- Forms the seat that a cabinet door shuts against, inside a 1.5 mm steel side wall. Depths are from the wall's outer face.
- Door outline, at the middle of its gap: 538 × 909 mm, with one upper corner cut off by 234 mm across and 226 mm down. The wall's opening is 1.5 mm larger all round.
- The door's folded edge ends at depth 16. Between it and the seat lies foam strip, 10 mm wide and 3 mm thick, to be squeezed to 2 mm.
- Two lock cams turn behind the seat at depth 19.5. They reach to within 2 mm of the outline and pull the door shut.
- The large opening weakens the wall; this part should give stiffness back.
- Dust must stay out; 200 needed yearly.

A flat ring behind the opening would seal, but it would need spacers and add little stiffness. I fold the ring's outer edges forward instead. The result is a shallow tray, 545 × 916 mm over its flanges, laser cut and folded from 1.5 mm DC01.

The 18 mm flanges reach the back of the wall and are welded there all round, 0.5 mm behind the opening's edge. They set the seat at depth 18, which squeezes the foam by a third, and they stiffen the narrow posts beside the door.

The window in the tray follows the outline 14 mm inside it. That leaves the 10 mm foam fully supported. The cams overlap the seat by 12 mm, and their bearing face at depth 19.5 is simply the back of the sheet.

The sloping corner is a fifth fold like the other four.

The folded flanges do not meet: alone, they would leave a slit at each of the five corners, 18 mm high and 1 to 2 mm wide, through which dust would pass from the door's gap round the foam into the cabinet. So all five corners are filled with weld over their full height, and ground flush at the front edge, before the frame goes into the wall.

The model, in CadQuery:

```python
"""Console door frame."""

import math
import cadquery as cq

SKIN = 1.5
SLOPE = 44
FOAM_GAP = 2
DOOR_H, DOOR_GAP, DOOR_LIP = 909, 3, 16
FRONT_DOOR_W, DOOR_CORNER = 538, 234
REBATE_Z = DOOR_LIP + FOAM_GAP
REBATE_W = 14

TAN = math.tan(math.radians(SLOPE))
FRONT_OUTLINE = [
    (0, -DOOR_H / 2),
    (FRONT_DOOR_W, -DOOR_H / 2),
    (FRONT_DOOR_W, DOOR_H / 2 - DOOR_CORNER * TAN),
    (FRONT_DOOR_W - DOOR_CORNER, DOOR_H / 2),
    (0, DOOR_H / 2),
]


def inward(a, b):
    """The unit normal of an edge, into a counter-clockwise polygon."""
    along = (cq.Vector(b) - cq.Vector(a)).normalized()
    return cq.Vector(-along.y, along.x, 0)


def inset(points, by):
    """A counter-clockwise polygon, moved inward."""
    out = []
    for a, b, c in zip(points[-1:] + points, points, points[1:] + points[:1]):
        m, n = inward(a, b), inward(b, c)
        out.append((cq.Vector(b) + (m + n) * (by / (1 + m.dot(n)))).toTuple()[:2])
    return out


def tray(outline, depth):
    """A sheet whose outer face is z = 0, with a flange folded down along each edge, and the corners between the flanges welded shut."""
    flat = inset(outline, 2 * SKIN)
    piece = cq.Workplane("XY").polyline(flat).close().extrude(-SKIN)
    for a, b, c in zip(flat, flat[1:] + flat[:1], flat[2:] + flat[:2]):
        start, corner = cq.Vector(a), cq.Vector(b)
        out, next_out = inward(a, b) * -1, inward(b, c) * -1
        flange = (
            cq.Workplane(cq.Plane(origin=corner, xDir=out, normal=start - corner))
            .moveTo(-1, 0)
            .lineTo(0, 0)
            .tangentArcPoint((2 * SKIN, -2 * SKIN), relative=False)
            .lineTo(2 * SKIN, -depth)
            .lineTo(SKIN, -depth)
            .lineTo(SKIN, -2 * SKIN)
            .tangentArcPoint((0, -SKIN), relative=False)
            .lineTo(-1, -SKIN)
            .close()
            .extrude(math.dist(a, b))
        )
        # the weld between two flanges' ends, over their full height
        ends = [(corner + side * (2 * SKIN)).toTuple()[:2] for side in (out, next_out)]
        weld = cq.Workplane("XY").polyline([b, *ends]).close().extrude(-depth)
        piece = piece.union(flange).union(weld)
    return piece


def door_frame(outline):
    """The rebate behind an opening: the door shuts on a seal on its front, the cams turn behind it, and its rim stiffens the posts"""
    window = (
        cq.Workplane("XY", origin=(0, 0, -REBATE_Z + 0.5))
        .polyline(inset(outline, REBATE_W))
        .close()
        .extrude(-(SKIN + 1))
    )
    return (
        tray(inset(outline, -DOOR_GAP / 2 - SKIN - 0.5), REBATE_Z)
        .mirror("XY")
        .translate((0, 0, -REBATE_Z - SKIN))
        .cut(window)
    )


result = door_frame(FRONT_OUTLINE)
```
